- Job: in a robot's wrist joint, carry the output's angle back through the hollow motor shaft to an encoder ring, and keep the wires off that shaft.
- Datum: the joint housing's front face, z toward the motor.
- Output ring: Ø12 seat from z = -7 to -3, with a shoulder at -7.
- Motor shaft: Ø13 bore from z = -2 to 61.5, turning at 3,030 rpm. The output turns at 30 rpm.
- Encoder ring: Ø12 bore from z = 66.1 to 72.3, able to slide 0.5 either way while it is set. A thin ball bearing on its hub steadies this end.
- A wire grip begins at z = 73.1.
- Where wires leave through the output ring, a slit rubber sleeve for a Ø10 hole lines the way. It reaches into the tube, up to z = -2, and leaves Ø8 for them.
- Five loose wires, together 6.4 across, pass through and twist up to 360° each way.
- The load is only the bearing's drag. Magnets sit on the motor shaft and encoder ring.
- 900 a year.

The tube has to fit between twisting wires and a fast shaft. Ground to Ø11.97, it leaves 0.5 a side in the Ø13 shaft bore and 0.03 on diameter in both Ø12 seats, which suits retaining compound. One continuous outside diameter also lets the encoder ring slide on and be set before it is bonded.

The bore is 10, which fits the rubber sleeve, and the sleeve leaves 8, so the 6.4 bundle has room to twist, and the wall is just under 1. Both ends are supported and only bearing drag loads the tube, so that is enough.

It runs from z = -7, against the ring's shoulder, to 71.8. That is 78.8 long and ends 1.3 short of the wire grip. Stainless 303 is practically non-magnetic, so it disturbs neither set of magnets. The piece is drilled, bored and turned from bar, then ground outside. 303 is seldom sold as tube, and a common 12 x 1 tube can measure 11.9, too thin to grind to 11.97. Chamfers of 0.3 at both ends keep edges off the wires and lead the tube into its seats.

CAD program (build123d, mm):

```python
"""Small output tube."""

from math import cos, radians, sin, tan
from types import SimpleNamespace
from build123d import *

FINE_EDGE = 0.3
RETAINED = 0.03  # on diameter, for retaining compound
STATOR_BOND = 0.15  # on diameter, for hot-cured epoxy
TRACK_RELIEF = 0.1  # on diameter, so that a bearing passes a seal's track
SENSOR_ROOM = 1.5  # an angle sensor and its air gap, set on a gauge to 0.05
SETTING = 0.5  # how far an encoder ring can slide each way while it is set
DRILL_POINT = 140


class JointSize(SimpleNamespace):
    __hash__ = object.__hash__


LARGE = JointSize(
    name="Large", radius=59, front=62, top=72, branch=68, branch_radius=58.5, wall=4,
    seam=49, seam_slope=17, blends=((-1, 3.5, 32), (1, 8, 32)),
    bolt=4, bolt_circle=106, pilot=96, pilot_depth=4, lip=13, dowel=3, ring=5, bolt_length=12,
    cap_bolt=3, well=6.2, boss=5.5,
    limiter=(4.5, 6), retainer_d=66, retainer_circle=58, snap_ring=(24, 27.5, 1.2),
    gear=25, seat=1.5, spline_d=85, spline=12, cup_d=64, spline_circle=76, spline_bolts=16, spline_bolt_length=30,
    bearing_d=110, race_d=89, inner=18, outer=28, skirt=3.5, roller=6, seal=(85, 100, 6),
    brim=3, brim_bore=92, plate=4, shelf=6, shelf_bore=90, shelf_circle=100, shelf_bolt=5, shelf_bolt_length=25, spot=9,
    case_bolt=3, case_bolt_length=16, stator_d=85, stator_bore=53, stator=27, winding=5, rotor_bore=30,
    ball=(25, 37, 7), ball_name=6805, ball_inner=28.8, grease_seal=(25, 32, 4), nose_seal=(24, 32, 4), shaft_bore=20, flats=22.5,
    tube_d=19, tube_bore=16, tube_ball=(25, 32, 4), tube_ball_name=6705, tube_ball_inner=27.5, case_wall=6,
    star=(18, 22, 1.9), star_arm=5, washer=1.52, lining=1, clutch_spring=(0.6, 1.1, 1.4), clutch_newtons=170, shim=(32, 0.5), clip=(22.9, 31.3, 1.2),
    solenoid=(20, 16, 13), plunger=5, stroke=4, magnet_d=45, track=18.4, post=3, post_circle=78, posts=(20, 12),
    bridge_width=40, bridge_bore=64, bridge_bolt_length=25, lead_hole=13, lead_radius=34,
    board_radius=44, board_flat=42, drop=49, power_d=2.5, lead_d=2, pipe=19,
    watts=470, rated=87, peak=204,
)
SMALL = JointSize(
    name="Small", radius=38, front=45, top=48, branch=49, branch_radius=37.5, wall=3.5,
    seam=27, seam_slope=18, blends=((-1, 5, 14),),
    bolt=3, bolt_circle=68, pilot=60, pilot_depth=3, lip=10, dowel=2, ring=6, bolt_length=12,
    cap_bolt=2.5, well=5.2, boss=4.2,
    limiter=(3.8, 5), retainer_d=44, retainer_circle=36, snap_ring=(16.2, 19.7, 1.2),
    gear=14, seat=0, spline_d=50, spline=7, cup_d=36, spline_circle=44, spline_bolts=8, spline_bolt_length=16,
    bearing_d=70, race_d=53, inner=11, outer=17, skirt=2, roller=4, seal=(50, 58, 4),
    brim=2.5, brim_bore=56, plate=3, shelf=5, shelf_bore=55, shelf_circle=62, shelf_bolt=3, shelf_bolt_length=20, spot=6.2,
    case_bolt=2.5, case_bolt_length=12, stator_d=50, stator_bore=31, stator=16, winding=3.5, rotor_bore=20,
    ball=(17, 26, 5), ball_name=6803, ball_inner=19.9, grease_seal=(17, 23, 3), nose_seal=(16, 22, 3), shaft_bore=13, flats=15,
    tube_d=12, tube_bore=10, tube_ball=(15, 21, 4), tube_ball_name=6702, tube_ball_inner=17.2, case_wall=5,
    star=(11.5, 15, 1.21), star_arm=4, washer=0.76, lining=0, clutch_spring=(0.35, 0.55, 0.85), clutch_newtons=74, shim=(22, 0.3), clip=(15.2, 22.2, 1),
    solenoid=(16, 10, 8), plunger=3, stroke=3, magnet_d=34.5, track=13.5, post=2.5, post_circle=44, posts=(13, 10),
    bridge_width=26, bridge_bore=37, bridge_bolt_length=20, lead_hole=7, lead_radius=19.5,
    board_radius=32, board_flat=29, drop=33, power_d=1.6, lead_d=1.3, pipe=14,
    watts=100, rated=10, peak=34,
)
MAGNET_DISC = 1.7
RETAINER = 1.9
SNAP_ROOM = 2  # in the bearing plate, for the shaft's snap ring
BOARD = 1.6
BOARD_ROOM = 3.5  # under the drive board
for m in (LARGE, SMALL):
    m.spline_end = m.seat + m.spline
    m.inner_end = m.spline_end + m.inner
    m.outer_start = m.seat + m.skirt
    m.outer_end = m.outer_start + m.outer
    m.brim_end = m.outer_end + m.brim
    m.plate_end = m.brim_end + m.plate
    m.spigot_end = m.plate_end + 1.5
    m.shelf_start = m.plate_end + m.plate
    m.shelf_end = m.shelf_start + m.shelf
    m.retainer_start = m.spigot_end - RETAINER
    m.front_ball = m.retainer_start - m.ball[2]
    m.hub_start = m.front_ball - SNAP_ROOM - 1.2 - m.grease_seal[2]
    m.stator_start = m.spigot_end + 1.5
    m.stack_start = m.stator_start + m.winding
    m.stack_end = m.stator_start + m.stator - m.winding
    m.rear_ball = m.stator_start + m.stator + 1.5
    m.case_end = m.rear_ball + m.case_wall
    m.spring_start = m.rear_ball + m.ball[2]
    m.hub_end = m.spring_start + 2.5
    m.clutch_start = m.hub_end + 0.5
    m.star_start = m.clutch_start + m.washer + m.lining
    m.star_end = m.star_start + m.star[2]
    m.clutch_end = m.star_end + m.lining + m.washer
    m.shim_start = m.clutch_end + 2 * m.clutch_spring[1]
    m.clip_start = m.shim_start + m.shim[1]
    m.clip_end = m.clip_start + m.clip[2]
    m.shaft_nose = m.ball[0] - 1
    m.reader = m.case_end + m.posts[0]
    m.shaft_end = m.magnet_end = m.reader - SENSOR_ROOM
    m.output_magnet = m.reader + BOARD + SENSOR_ROOM
    m.tube_ball_start = m.output_magnet + MAGNET_DISC + SETTING
    m.tube_ball_end = m.tube_ball_start + m.tube_ball[2]
    m.tube_end = m.tube_ball_end - SETTING
    m.driver = m.reader + BOARD + m.posts[1]
    m.bridge_end = m.driver - BOARD_ROOM
    m.case_d = m.shelf_bore - 0.6
    m.bridge_pilot = m.shelf_bore - 4
    m.seal_track = m.ball[0] - TRACK_RELIEF
    m.shaft_start = m.seat + 1
    m.seal_floor = m.seat - m.nose_seal[2]
    m.shaft_tip = m.seal_floor + 1
    m.seal_land = m.shaft_nose - 0.03
    m.magnet_seat = m.rotor_bore - 0.05
    m.case_bore = m.stator_d + STATOR_BOND
TUBE_START = -7
MARK_WIDTH = 0.8
MARK_DEPTH = 0.3
LARGE.cap_screws = [(50 * cos(radians(a)), 50 * sin(radians(a))) for a in (56, 141, -141, -56)]
SMALL.cap_screws = [(-30, 0), (35, 25), (35, -25)]
LARGE.lamps, LARGE.button = [(29, 26), (35, 26), (29, -27)], (38, -26)
SMALL.lamps, SMALL.button = [(22, 25), (27, 25), (27, -25)], (-17, 0)
LARGE.dishes = [(LARGE.button, 13)]
SMALL.dishes = [(SMALL.button, 9)]
LARGE.scoops, SMALL.scoops = [], [((-24, 0), 13, 2), ((35, -16), 8, 3.5)]  # open to the rim: inner end, width and corner radius
LARGE.sockets = {  # plug, x, y and turn on the drive board
    "bore power": ("Power plug", -20, -10, 90), "bore data": ("Bus plug", -20, 11, 90), "wrist power": ("Wrist power plug", -31, -2, 90),
    "branch power": ("Power plug", 15, 19, 0), "branch data": ("Bus plug", 33, 20, 0), "motor": ("Motor plug", 38, 0, 90), "brake": ("Signal plug", -14, 35, 0),
    "light 1": ("Signal plug", 22, -19, 0), "light 2": ("Signal plug", 21, -24, 0), "release": ("Signal plug", 24, -14, 0),
}
SMALL.sockets = {
    "bore power": ("Wrist power plug", -13, -9, 90), "bore data": ("Bus plug", -13, 10, 90),
    "branch power": ("Wrist power plug", 13, 10, 0), "branch data": ("Bus plug", 23, 17, 0), "motor": ("Wrist motor plug", 26, 0, 90), "brake": ("Signal plug", -21, 15, 0),
    "light 1": ("Signal plug", 22, -16, 0), "light 2": ("Signal plug", 21, -21, 0), "release": ("Signal plug", -21, -15, 0),
}
LARGE.button_loop = [(10, -9), (10, 14), (31, 14), (31, -6), (40, -11), (39, -18.5)]  # the release lead's corners over the drive board
SMALL.button_loop = [(-11, -26), (13, -26), (19, -8), (19, 2), (7, -6), (-9, -4)]
LARGE.reader_socket, SMALL.reader_socket = (12, -33), (6, -21)
UPPER_TUBE_D = 94
UPPER_TUBE_WALL = 3
FOREARM_TUBE_D = 61
FOREARM_TUBE_WALL = 2.5
LARGE.collar = SimpleNamespace(tube=UPPER_TUBE_D, bore=UPPER_TUBE_D - 2 * UPPER_TUBE_WALL, flange=4, cone=104, spigot=20, flute=10)
SMALL.collar = SimpleNamespace(tube=FOREARM_TUBE_D, bore=FOREARM_TUBE_D - 2 * FOREARM_TUBE_WALL, flange=4, cone=66, spigot=15, flute=6.4)


def broken(outline):
    """The corners (radius, z) of a half section given as (diameter, z) or (diameter, z, chamfer)."""
    corners, points = [Vector(p[0] / 2, p[1]) for p in outline], []
    for k, p in enumerate(outline):
        here = corners[k]
        beside = (corners[k - 1], corners[(k + 1) % len(corners)])
        points += [here + (other - here).normalized() * p[2] for other in beside] if len(p) > 2 else [here]
    return [(p.X, p.Y) for p in points]


def half_section(outline):
    with BuildSketch(Plane.XZ) as section:
        with BuildLine():
            Polyline(broken(outline), close=True)
        make_face()
    return section.sketch


def sleeve(bore, outside, start, end, edge=0):
    """The half section of a plain ring."""
    corners = [(bore, start), (outside, start), (outside, end), (bore, end)]
    return [(*p, edge) if edge and p[0] else p for p in corners]


def hole_shape(h):
    outline = [(0, 0)]
    if h.sink:
        outline += [(h.sink, 0), (h.d, (h.d - h.sink) / 2)]
    elif h.counterbore:
        outline += [(h.counterbore[0], 0), (h.counterbore[0], -h.counterbore[1]), (h.d, -h.counterbore[1])]
    else:
        outline += [(h.d, 0)]
    outline += [(h.d, -h.depth)]
    if h.core_depth > h.depth:
        outline += [(h.core, -h.depth), (h.core, -h.core_depth)]
    point = 0 if h.through or h.kind == "flat" else h.core / 2 / tan(radians(DRILL_POINT / 2))
    with BuildPart() as hole:
        revolve(half_section(outline + [(0, -h.core_depth - point)]), Axis.Z)
    return hole.part


def drill(groups):
    """Cuts groups of holes in the piece that is being built."""
    for h in groups:
        shape = hole_shape(h)
        with Locations([h.face.location * Pos(*spot) for spot in h.spots]):
            add(shape, mode=Mode.SUBTRACT)


def engrave(marks):
    """Cuts ticks in the piece that is being built."""
    for face, (start, across), (end, _) in marks:
        with BuildSketch(face, mode=Mode.PRIVATE) as tick:
            with Locations(((start + end) / 2, across)):
                SlotCenterToCenter(abs(end - start), MARK_WIDTH)
        extrude(tick.sketch, amount=-MARK_DEPTH, mode=Mode.SUBTRACT)


def output_tube(m):
    """Shields the cables from the rotor and brings the output angle back to the reading board."""
    return sleeve(m.tube_bore, m.tube_d - RETAINED, TUBE_START, m.tube_end, FINE_EDGE)


outline = output_tube(SMALL)
holes = ()
marks = ()

with BuildPart() as piece:
    revolve(half_section(outline), Axis.Z)
    drill(holes)
    engrave(marks)

result = piece.part
```
